- Rear half of a toy robot's torso: closes it as a lid and carries the electrics. 150,000 a year.
- Datum (mm): joint plane, middle line, heights from the floor.
- Front half: 4.8 bosses standing 1 past the joint at (±25, 245.5), (±25.5, 179.5), (0, 143.6); 2.3 × 8 screws.
- Neck 22 × 19; flange 28 wide, 249 to 251.9 high.
- Shoulder hubs: 8 journals rising 15° outward through (±39.6, 230.9), 15 flanges inside; 70 N outward, half of it here.
- Main board: screws (±16, 203.8 and 239.2), 20 back.
- Speaker: 28 across, at 225.5.
- Micro-USB at 205.4, ending 32.2 back; board screws (±8, 205.4).
- Cell 37 × 25 × 6 at 184.5, 13.3 to 19.3 back, on 2.5 foam; cover screws (±22, 186).
- Frame tab 14 × 3, top at 167, ending 20.2 back.
- Hip pin 4.5 at 156; stride pin 4 at 150, 13 back; 1,200 N vertically.
- Arm rods: swing on the hip pin, outer faces at ±15.6; to be stopped from moving outward.

Everything mounts from the joint side, so I make this a shell with 1.8 mm walls that opens one way, injection moulded in PA66 with 30% glass. Neck, hubs and hips pass through notches in the joint; the speaker's five slots and the socket's hole lie along the mould's pull. No slide is needed.

The socket ends 32.2 mm back, deeper than the chest needs elsewhere. A hump 48 mm wide reaches 33 mm back and takes in the speaker too.

The cell lies between four ribs with 0.5 mm of play. A flat bed leaves 1.8 mm for the 2.5 mm foam, which presses the cell on its cover and still lets it swell.

At each shoulder a land 2.9 mm thick backs the hub's flange and takes the arm's pull. At the hips, slotted end walls 3 mm thick hold the stride pin. Its 1,200 N would crush them in ABS: on 4 × 3 = 12 mm² that is 100 MPa, and ABS yields at about 45 MPa. More walls further in would take too little of it, since the legs load the pin from outside. That is why the shell is PA66 with 30% glass, which bears about 130 MPa even when moist. The model has the finished sizes; the mould is sized for this material's shrinkage, and for its swelling in moist air, so that the screw wells still meet the front's bosses. Screw heads sink in wells, whose inner ends are sockets that centre the front's bosses.

The model, in build123d:

```python
"""Trunk back, moulded in PA66 with 30% glass. Sizes are the finished part's; the mould allows for shrinkage.

x runs across from the middle line, y is the height above the floor, and z = 0 is the joint.
The functions draw the shell at positive z; the last step mirrors it, so the finished part reaches back to z = -33.
"""

import math
from bisect import bisect
from functools import cache
from itertools import accumulate
from build123d import *

def slope(degrees):
    return math.tan(math.radians(degrees))


def polar(radius, degrees, x=0, y=0):
    return x + radius * math.cos(math.radians(degrees)), y + radius * math.sin(math.radians(degrees))


def flipped(points):
    return tuple((-x, y) for x, y in points[::-1])


def symmetric(half):
    """A whole outline from its right half."""
    return (*half, *(p for p in flipped(half) if p[0]))


def pair(*outlines):
    return [o for half in outlines for o in (half, flipped(half))]


def both(*places):
    return tuple((s * x, y) for x, y in places for s in (1, -1))


def oblong(x0, y0, x1, y1):
    return (x0, y0), (x1, y0), (x1, y1), (x0, y1)


WALL = 1.8
DRAFT, END_DRAFT, RIB_DRAFT = 1.0, 1.5, 0.6
RIB, LEAD_IN = 1.2, 0.3
GAUGE_DEEP = 4.5  # where a drafted hole has its size
TALL = 45  # higher than any half shell
PILOT_D = 1.8
CLEAR_D = 2.6
WELL_D = 5.0
BOSS_D, WELL_BOSS_D = 4.8, 7.4
SPIGOT_H, SCREW_SEAT = 1.0, 2.6
FIT = 0.1  # a side, where one moulding locates in another
PLAY = 0.2  # in running fits
FULL = ((0.005, 0.35, 0), (0.04, 0.75, 0), (0.2, 1, 0), (0.4, 1, 0))
SQUARE = ((0.01, 0.85, 0.25), (0.1, 1, 0.25))
NECK_Y = (248.6, 260)
NECK_W = 11
NECK_DEEP = 9.5
CHEST_FRONT = ((188.5, 35.5, 24), (194, 39, 26.3), (202, 42.4, 28.3), (211, 44, 29.6), (217, 42.6, 29.8), (226, 40.2, 29.2), (240, 36.4, 25.6), (248, 34.2, 21.5), (252, 32, 17.5), (254, 27, 13.5))
CHEST_BACK = tuple((y, w, h) for (y, w, _), h in zip(CHEST_FRONT, (25, 27, 28, 28.5, 28.5, 28.5, 26.5, 22, 17.5, 13.5)))
CHEST_SECTION = ((0.01, 0.55, 0.18), (0.13, 0.79, 0), (0.32, 1, 0), (0.46, 1, 0))
WAIST_FRONT, WAIST_BACK = ((176, 31.5, 20), (197, 32.5, 22)), ((176, 31.5, 23), (197, 32.5, 24))
PELVIS_FRONT = ((139.5, 12, 10), (142.5, 17, 14), (157, 20.5, 18.5), (166, 25.5, 20.5), (175, 34.5, 22), (178.5, 37.4, 22.4), (184, 37.2, 22.4))
PELVIS_BACK = tuple((y, w, h) for (y, w, _), h in zip(PELVIS_FRONT, (15, 20, 22, 23, 24, 24.4, 24.4)))
PELVIS_SECTIONS = {True: ((0.012, 0.5, 0.15), (0.27, 1, 0.15)), False: ((0.012, 0.74, 0.15), (0.14, 1, 0.15))}
BACKPACK = ((195, 22, 30), (198.5, 24, 33), (243.5, 24, 33), (247, 19, 27))
BACKPACK_FLOOR = 33 - WALL
BUCKLE = ((179, 17, 25.6), (187.6, 18, 26))
BUCKLE_SECTION = ((0.01, 0.91, 0.04), (0.2, 0.98, 0), (0.4, 1, 0), (0.47, 1, 0))
APRON = ((170.4, 10.4, 22.8), (175.4, 17.4, 23.4), (180.5, 17.8, 23.6))
COLLAR = symmetric(((0, 248), (14, 248), (19.4, 249.8), (22.6, 252), (22.6, 260), (20, 260), (19.6, 252.6), (14, 250), (0, 250)))
STRAP = (23.5, 234.3), (26.7, 234.3), (27.3, 249), (27.3, 260), (23.9, 260), (23.9, 249)
PLATE_T = 1.9
PLATE_BORDER_T = 1.2
TRUNK_SCREWS = (*both((25, 245.5), (25.5, 179.5)), (0, 143.6))
HIP_WINDOW, HIP_WINDOW_DEEP = oblong(13, 145, 30, 161.3), {True: 5.6, False: 15.4}
HIP_SLEEVE_X, PIN_REST_T, PIN_REST_Z = 24.6, 3, (9.5, 11.6)  # the sleeves' slotted end walls carry the stride pin close to the thighs
THRUST_RIB_Y = 163.2
MAIN_BOARD_Z = 20  # its back, behind the seam
MAIN_SCREWS = both((16, 203.8), (16, 239.2))
SPEAKER_Y, SPEAKER_SEAT, SPEAKER_RING_H = 225.5, 30, 2
SPEAKER_SLOTS = tuple(oblong(-w, SPEAKER_Y + y - 1, w, SPEAKER_Y + y + 1) for y, w in ((-8, 6), (-4, 10), (0, 11), (4, 10), (8, 6)))
USB_Y, USB_BOARD_Z = 205.4, 25.8  # the middle of the socket, and the back of its board
USB_SCREWS = both((8, 0))
CELL_Y, CELL_PLAY, CELL_RIM = 184.5, 0.5, 13.3  # the cell lies in a ribbed pocket, under a screwed cover
CELL_BED = 21.1
CELL_BED_TOP = 190
CELL_NOTCH_Y = (188.6, 195.4)
COVER_SCREWS = both((22, 186))
SHOULDER_X, SHOULDER_Z, SHOULDER_TILT = 55, 235, 15
SHOULDER_SEAT = 16  # from the middle of the shoulder to its flat inner face
HIP_Z = 156
BAR_AT = (13, -6)  # the stride pin from the hip pin: back, and up
FRAME_Z = 167
FRAME_T = 3
FRAME_FRONT = 15
FRAME_BACK = 17.4
FRAME_TAB_W = 14
STRIDE_PIN_D = 4
ROD_X = 15.6
HUB_JOURNAL_D = 8
HUB_FLANGE_D = 15
HUB_FLANGE_T = (-4.9, -3.1)
THRUST_T = (HUB_FLANGE_T[1] + FIT, -FIT)  # lands on both sides of the trunk's wall
CELL_T = 6
CELL_W = 25
CELL_L = 37
SPEAKER_D = 28
SPEAKER_RIM = 2
USB_W = 7.5
USB_H = 2.6


def control_points(near, far):
    """The control polygon of a section, from the seam on one side over the top to the seam on the other."""
    corners = [(0, 0, 0), *near, *((1 - x, z, r) for x, z, r in far[::-1]), (1, 0, 0)]
    points = [(0, 0)]
    for a, (x, z, r), b in zip(corners, corners[1:], corners[2:]):
        toward = [(x + (p[0] - x) * r, z + (p[1] - z) * r) for p in (a, b)]
        points += [toward[0], (x, z), toward[1]] if r else [(x, z)]
    return [*points, (1, 0)]


def row_at(rows, y):
    """(x from, x to, height) at y, on curves through the rows that never overshoot them."""
    rates = [[(v - u) / (b[0] - a[0]) for u, v in zip(a[1:], b[1:])] for a, b in zip(rows, rows[1:])]
    slopes = [rates[0], *([2 * p * q / (p + q) if p * q > 0 else 0 for p, q in zip(a, b)] for a, b in zip(rates, rates[1:])), rates[-1]]
    k = min(max(bisect([r[0] for r in rows], y) - 1, 0), len(rows) - 2)
    h = rows[k + 1][0] - rows[k][0]
    t = min(max((y - rows[k][0]) / h, 0), 1)
    return [(1 + 2 * t) * (1 - t) ** 2 * a + t * (1 - t) ** 2 * h * p + t * t * (3 - 2 * t) * b + t * t * (t - 1) * h * q
            for a, b, p, q in zip(rows[k][1:], rows[k + 1][1:], slopes[k], slopes[k + 1])]


def inset_row(rows, y, wall):
    """The row at y of the surface that lies wall inside the skin (outside it, if wall is negative)."""
    turns = [math.radians(a) for a in range(-85, 86, 5)] if wall else [0]
    near = [(row_at(rows, y + wall * math.sin(a)), wall * math.cos(a)) for a in turns]
    most, least = (max, min) if wall > 0 else (min, max)
    return most(r[0] + w for r, w in near), least(r[1] - w for r, w in near), least(r[2] - w for r, w in near)


@cache
def body(rows, near, far=None, wall=0, faceted=False):
    """A drafted half body lofted through rows. With wall: the room inside it, which runs a little past the seam."""
    rows = [r if len(r) == 4 else (r[0], -r[1], r[1], r[2]) for r in rows]
    first, last = rows[0][0] + max(wall, wall / 2), rows[-1][0] - max(wall, wall / 2)
    if faceted:
        stations = [first, *(r[0] for r in rows if first + 0.5 < r[0] < last - 0.5), last]
    else:
        fine = [(y := first + (last - first) * k / 120, *inset_row(rows, y, wall)) for k in range(121)]
        run = [0, *accumulate(math.hypot(b[0] - a[0], max(abs(v - u) for u, v in zip(a[1:], b[1:]))) for a, b in zip(fine, fine[1:]))]
        count = 2 * len(rows) + 1
        spots = [(min(bisect(run, s := run[-1] * k / count) - 1, 119), s) for k in range(count + 1)]
        stations = [fine[i][0] + (fine[i + 1][0] - fine[i][0]) * (s - run[i]) / (run[i + 1] - run[i]) for i, s in spots]
    shape = control_points(near, far or near)
    knots = [0] * 3 + list(range(len(shape) - 2)) + [len(shape) - 3] * 3
    sections = []
    for y in stations:
        x0, x1, high = inset_row(rows, y, wall)
        tilt = slope(END_DRAFT) * (first + last - 2 * y) / (last - first)
        flat = [Vector(x0 + (x1 - x0) * u + (1 - 2 * u) * slope(DRAFT) * high * v, y + tilt * high * v, high * v) for u, v in shape]
        for end, inner in ((0, 1), (-1, -2)):
            flat[end] -= (flat[inner] - flat[end]) / flat[inner].Z
        sections.append(Wire([Edge.make_bspline(flat, knots, 3), Edge.make_line(flat[-1], flat[0])]))
    return Solid.make_loft(sections, faceted).split(Plane.XY.offset(-0.5 if wall > 0 else 0))


def inset(points, by):
    """The outline with every side moved inward."""
    turn = math.copysign(1, sum(a[0] * b[1] - b[0] * a[1] for a, b in zip(points, (*points[1:], points[0]))))
    moved = []
    for k, p in enumerate(points):
        ways = (Vector(p) - Vector(points[k - 1])).normalized(), (Vector(points[(k + 1) % len(points)]) - Vector(p)).normalized()
        a, b = (Vector(-w.Y, w.X) * turn for w in ways)
        moved.append(tuple(Vector(p) + (a + b) * by / (1 + a.dot(b)))[:2])
    return tuple(moved)


def rim(points, z, radius):
    wire = Wire.make_polygon([(x, y, z) for x, y in points])
    return Face(wire).fillet_2d(radius, wire.vertices()).outer_wire() if radius else wire


def stack(*levels, radius=0):
    """A faceted solid through levels of (outline, height)."""
    return Solid.make_loft([rim(points, z, radius) for points, z in levels], True)


def pad(points, base, top=TALL, draft=RIB_DRAFT, radius=0):
    """An outline at the height base, raised or sunk to top with draft; a negative draft widens it."""
    return stack((points, base), (inset(points, abs(top - base) * slope(draft)), top), radius=radius)


def rib(points, base=0):
    """A rib whose free edge lies at base; it thickens toward the wall that carries it."""
    return pad(points, base, draft=-RIB_DRAFT)


def lying(start, end, d):
    """A round bar or bore between two points; in the seam, if they have no z."""
    way = Vector(end) - Vector(start)
    across = Vector(0, 0, -1).cross(way).cross(way)
    return Solid.make_cylinder(d / 2, way.length, Plane(start, x_dir=across, z_dir=way))


def turned(profile, at=(0, 0)):
    """A profile of (radius, z), revolved about an upright axis."""
    return Solid.revolve(Face(Wire.make_polygon([(at[0] + r, at[1], z) for r, z in profile])), 360, Axis((*at, 0), (0, 0, 1)))


def tube(at, d, bore, base, top=TALL, deep=None):
    """A boss whose free end lies at base. It thickens toward its root; its hole has draft and a lead-in, and is blind if deep is given."""
    way, high = math.copysign(1, top - base), abs(top - base)
    mouth, foot = (bore / 2 + (GAUGE_DEEP - z) * slope(RIB_DRAFT) for z in (LEAD_IN, deep or high))
    floor = [(0, top), (0, base + deep * way), (foot, base + deep * way)] if deep else [(foot, top)]
    return turned([(mouth + LEAD_IN, base), (d / 2, base), (d / 2 + high * slope(RIB_DRAFT), top), *floor, (mouth, base + LEAD_IN * way)], at)


def spigot(at):
    """The end of a screw boss, which stands past the seam and locates the other half."""
    return tube(at, BOSS_D, PILOT_D, -SPIGOT_H, 0)


def well_boss(at):
    """The boss round a screw's well, with a socket that leads in the other half's spigot."""
    socket = BOSS_D / 2 + FIT
    return turned([(0, SPIGOT_H), (socket, SPIGOT_H), (socket + FIT / 4, SPIGOT_H / 2), (socket + LEAD_IN + FIT, 0), (WELL_BOSS_D / 2, 0), (WELL_BOSS_D / 2 + TALL * slope(RIB_DRAFT), TALL), (0, TALL)], at)


def well(at, seat=SCREW_SEAT, base=-1):
    return turned([(0, base), (CLEAR_D / 2, base), (CLEAR_D / 2, seat), (WELL_D / 2, seat), (WELL_D / 2 + TALL * slope(RIB_DRAFT), TALL), (0, TALL)], at)


def relief(raised, outlines, radius=0, top=TALL):
    """Panels of these outlines, out of a body that stands a little proud of the skin; they end at the height top."""
    return [s for o in outlines for s in raised.intersect(pad(o, -1, top, radius=radius)).solids()]


def half_shell(skin, hollow, bosses=()):
    with BuildPart() as shell:
        add(skin)
        add(hollow, mode=Mode.SUBTRACT)
        if bosses:
            add([spigot(at) for at in bosses])
    return shell.part


def trunk_bodies(front, wall=0):
    bodies = [body(CHEST_FRONT if front else CHEST_BACK, CHEST_SECTION, wall=wall),
              body(WAIST_FRONT if front else WAIST_BACK, FULL if front else PELVIS_SECTIONS[False], wall=wall, faceted=True),
              body(PELVIS_FRONT if front else PELVIS_BACK, PELVIS_SECTIONS[front], wall=wall, faceted=True)]
    extras = ((BUCKLE, BUCKLE_SECTION), (APRON, BUCKLE_SECTION)) if front else ((BACKPACK, SQUARE),)
    return [*bodies, *(body(rows, section, wall=wall, faceted=True) for rows, section in extras)]


def on_shoulder_axis(t, side=1, up=0):
    """The point t outside the shoulder's flat face, or one so far above the axis."""
    x, y = polar(up, 90 + SHOULDER_TILT, *polar(t - SHOULDER_SEAT, SHOULDER_TILT, SHOULDER_X, SHOULDER_Z))
    return side * x, y


def across_shoulders(start, end, half):
    """An outline across each shoulder's axis."""
    return pair(tuple(on_shoulder_axis(t, up=up) for t, up in oblong(start, -half, end, half)))


def outer_lands():
    """The shoulders' flat faces run on them."""
    return [land for s, o in zip((1, -1), across_shoulders(THRUST_T[0] + 1, THRUST_T[1], HUB_FLANGE_D))
            for land in lying(on_shoulder_axis(THRUST_T[0], s), on_shoulder_axis(1, s), HUB_FLANGE_D).intersect(pad(o, 0)).solids()]


def inner_lands():
    """The hubs' flanges run on them."""
    return [rib(o) for o in across_shoulders(THRUST_T[0], THRUST_T[1] - 1, HUB_FLANGE_D / 2)]


def trunk_openings(front):
    """Notches in the seam for neck, shoulder hubs and hips."""
    collar = pad(oblong(-NECK_W - FIT, NECK_Y[0], NECK_W + FIT, NECK_Y[1]), -1, NECK_DEEP + FIT)
    hubs = [lying(on_shoulder_axis(-6, s), on_shoulder_axis(3, s), HUB_JOURNAL_D + PLAY) for s in (1, -1)]
    return [collar, *hubs, *(pad(o, -1, HIP_WINDOW_DEEP[front]) for o in pair(HIP_WINDOW))]


def hip_sleeves(front):
    """They cover the pins between pelvis and thighs."""
    outline, deep = oblong(-HIP_SLEEVE_X, HIP_WINDOW[0][1] - WALL, HIP_SLEEVE_X, HIP_WINDOW[2][1] + WALL), HIP_WINDOW_DEEP[front] + WALL
    return stack((outline, 0), (inset(outline, deep * slope(DRAFT)), deep - 1.2), (inset(outline, 1.3), deep))


def frame_pocket(front):
    """The ribs round a tab of the pelvis frame, with a lead-in."""
    slot = oblong(-FRAME_TAB_W / 2 - FIT, FRAME_Z - FRAME_T - FIT, FRAME_TAB_W / 2 + FIT, FRAME_Z + FIT)
    base = (FRAME_FRONT if front else FRAME_BACK) + FIT
    return rib(inset(slot, -RIB), base).cut(pad(slot, base - 1), pad(inset(slot, -0.5), base, base + 1.2, 25))


def thrust_ribs():
    return [rib(o) for o in pair(oblong(ROD_X + 2 * PLAY, THRUST_RIB_Y, 30, THRUST_RIB_Y + RIB))]


@cache
def trunk_back_skin():
    usb = inset(oblong(-USB_W / 2, USB_Y - USB_H / 2, USB_W / 2, USB_Y + USB_H / 2), -LEAD_IN)
    with BuildPart() as skin:
        add([*trunk_bodies(False), hip_sleeves(False), *outer_lands()])
        add([*relief(body(CHEST_BACK, CHEST_SECTION, wall=-PLATE_T), pair(STRAP)), *relief(body(CHEST_BACK, CHEST_SECTION, wall=-PLATE_BORDER_T), [COLLAR])])
        add([well(at) for at in TRUNK_SCREWS], mode=Mode.SUBTRACT)
        add([pad(o, BACKPACK_FLOOR - 1.4, draft=-DRAFT, radius=0.6) for o in (*SPEAKER_SLOTS, usb)], mode=Mode.SUBTRACT)
    return skin.part


def cell_room(grow=0):
    return inset(oblong(-CELL_L / 2, CELL_Y - CELL_W / 2, CELL_L / 2, CELL_Y + CELL_W / 2), -CELL_PLAY - grow)


def cell_pocket():
    """Four ribs with a notch for the leads, a flat bed for the foam, and the cover's bosses."""
    (x0, y0), _, (x1, _), _ = cell_room(RIB / 2)
    notch = pad(oblong(x1 - RIB, CELL_NOTCH_Y[0], x1 + RIB, CELL_NOTCH_Y[1]), CELL_RIM - 1, CELL_RIM + CELL_T - 1)
    return [rib(cell_room(RIB), CELL_RIM).cut(pad(cell_room(), CELL_RIM - 1), notch), rib(oblong(x0, y0, x1, CELL_BED_TOP), CELL_BED),
            *(tube(at, BOSS_D, PILOT_D, CELL_RIM) for at in COVER_SCREWS)]


def pin_rests():
    """The end walls of the hip sleeves; the motors' leads pass in front of their upper part."""
    x0, x1, y, half = HIP_SLEEVE_X - PIN_REST_T, HIP_SLEEVE_X + 1, HIP_Z + BAR_AT[1], (STRIDE_PIN_D + PLAY) / 2
    slots = pair(oblong(x0 - 2, y - half, x1 + 2, y + half))
    walls = zip(pair(oblong(x0, HIP_WINDOW[0][1] - 1, x1, HIP_Z - 1)), pair(oblong(x0, HIP_Z - 2, x1, HIP_WINDOW[2][1] + 1)), slots)
    return [rib(low, PIN_REST_Z[0]).fuse(rib(high, PIN_REST_Z[1])).cut(stack((inset(slot, -1), PIN_REST_Z[0] - 0.5), (slot, PIN_REST_Z[1]), (inset(slot, FIT / 2), HIP_WINDOW_DEEP[False])))
            for low, high, slot in walls]


@cache
def trunk_back_hollow():
    ring, seat = SPEAKER_D / 2 + FIT, SPEAKER_D / 2 - SPEAKER_RIM
    with BuildPart() as hollow:
        add(trunk_bodies(False, WALL))
        add([well_boss(at) for at in TRUNK_SCREWS], mode=Mode.SUBTRACT)
        add([*(tube(at, BOSS_D, PILOT_D, MAIN_BOARD_Z) for at in MAIN_SCREWS), *(tube((x, USB_Y + y), BOSS_D, PILOT_D, USB_BOARD_Z) for x, y in USB_SCREWS)], mode=Mode.SUBTRACT)
        add(turned([(ring + FIT, SPEAKER_SEAT - SPEAKER_RING_H), (ring + RIB, SPEAKER_SEAT - SPEAKER_RING_H), (ring + RIB + FIT, BACKPACK_FLOOR + 1),
                    (seat, BACKPACK_FLOOR + 1), (seat, SPEAKER_SEAT), (ring, SPEAKER_SEAT)], (0, SPEAKER_Y)), mode=Mode.SUBTRACT)
        add([*cell_pocket(), frame_pocket(False), *thrust_ribs(), *inner_lands()], mode=Mode.SUBTRACT)
        add(trunk_openings(False))
        add(pin_rests(), mode=Mode.SUBTRACT)
    return hollow.part


part = half_shell(trunk_back_skin(), trunk_back_hollow())
about = Plane.XY

with BuildPart() as twin:
    add(mirror(part, about, mode=Mode.PRIVATE))

result = twin.part
```
